A camera under an unmanned helicopter hangs in a ball that tilts inside a yoke. This is the ball's front half, with the window. Datum: the ball's centre, x along the lens, y along the tilt axis, in mm.

The yoke's inner faces are at y ±55, and its arch clears a radius of 55.6; a flat cable, 0.3 thick, lies in that gap with its middle at 54.8. Trunnions 14 across enter along y from both sides. The lens is 28 across and ends at x 45. The tilt motor, 35 across, reaches y 43, and the screw heads on the flange beyond it reach 48.5. The glass window is 34 across and 2 thick.

The rear half meets yours at x = 0. It has four 2.6 holes for 2.2 tapping screws at x −8, 40° either side of top and bottom; the pads behind them are 49.5 from the x axis. The tips of the screws reach 44.8.

Only wind, rain and the craft's vibration load it. It must come off for access to the camera. 100 a year.

The shell is thin and round with lugs pointing inward, and 100 a year do not pay for a mould. Printed in resin and painted, it needs no tool and has a smooth skin.

The outside is a sphere of 54 mm radius, cut flat at y ±52. That leaves 0.65 mm to the cable and 3 mm to the yoke's arms. The wall is 2 mm, so the inside is flat at y ±50 and clears the screw heads beside the tilt motor by 1.5 mm. Half-round notches, 15 mm across, let the trunnions pass with 0.5 mm to spare.

A thicker rim holds the window. The glass lies in a 34.4 mm recess on a shoulder at x 48, 3 mm ahead of the lens, and the 30 mm aperture is wider than the lens. The recess is open to the front, so the glass is glued to the shoulder all round; nothing else keeps it in.

Four tongues, 9 mm wide, reach 12.5 mm back into the rear half and sit under its pads. Their 1.7 mm pilot holes take 4.7 mm of each screw. They also line the two halves up, so the seam needs no lip.

The part in CadQuery (millimetres):

```python
"""Ball front shell. Four tongues reach into the rear half and take its screws."""

import cadquery as cq

BALL_R = 54
BALL_WALL = 2
BALL_FLAT = 52
WINDOW_D = 34
BALL_SCREW_X = -8
BALL_SCREW_AZ = (40, 140, 220, 320)
BALL_LAP = 49.5


def rod(plane, at, d, length):
    return cq.Workplane(plane, origin=at).circle(d / 2).extrude(length)


def ball(r, side):
    flat = BALL_FLAT - BALL_R + r
    slab = cq.Workplane("XY").box(2 * BALL_R + 2, 2 * flat, 2 * BALL_R + 2)
    return cq.Workplane(cq.Plane((0, 0, 0), (-side, 0, 0), (0, 1, 0))).sphere(r).intersect(slab)


def ball_screws(r):
    """The places of the screws that join the ball's halves, r from its axis; each z points outward."""
    return [
        cq.Location((0, 0, 0), (1, 0, 0), az) * cq.Location((BALL_SCREW_X, 0, r))
        for az in BALL_SCREW_AZ
    ]


def ball_half(side, bosses):
    """The front (1) or rear (-1) half of the ball, with its bosses."""
    half = ball(BALL_R, side).cut(ball(BALL_R - BALL_WALL, side))
    for boss in bosses:
        half = half.union(boss.intersect(ball(BALL_R - BALL_WALL / 2, side)))
    side_box = cq.Workplane("XY").box(BALL_R, 3 * BALL_R, 3 * BALL_R).translate((side * BALL_R / 2, 0, 0))
    return half.intersect(side_box).cut(rod("XZ", (0, BALL_R, 0), 15, 2 * BALL_R))


tongue = cq.Workplane("XY").box(45, 9, 6, centered=False).translate((-4.5, -4.5, -6))
screw_hole = rod("XY", (0, 0, 0), 1.7, -6)

half = ball_half(1, [rod("YZ", (46, 0, 0), WINDOW_D + 5, 8)])
for place in ball_screws(BALL_LAP):
    half = half.union(cq.Workplane(obj=tongue.val().moved(place)).intersect(ball(BALL_R - BALL_WALL / 2, 1)))

# the window
half = half.cut(rod("YZ", (48, 0, 0), WINDOW_D + 0.4, 8)).cut(rod("YZ", (40, 0, 0), WINDOW_D - 4, 10))

for place in ball_screws(BALL_LAP):
    half = half.cut(cq.Workplane(obj=screw_hole.val().moved(place)))

result = half
```
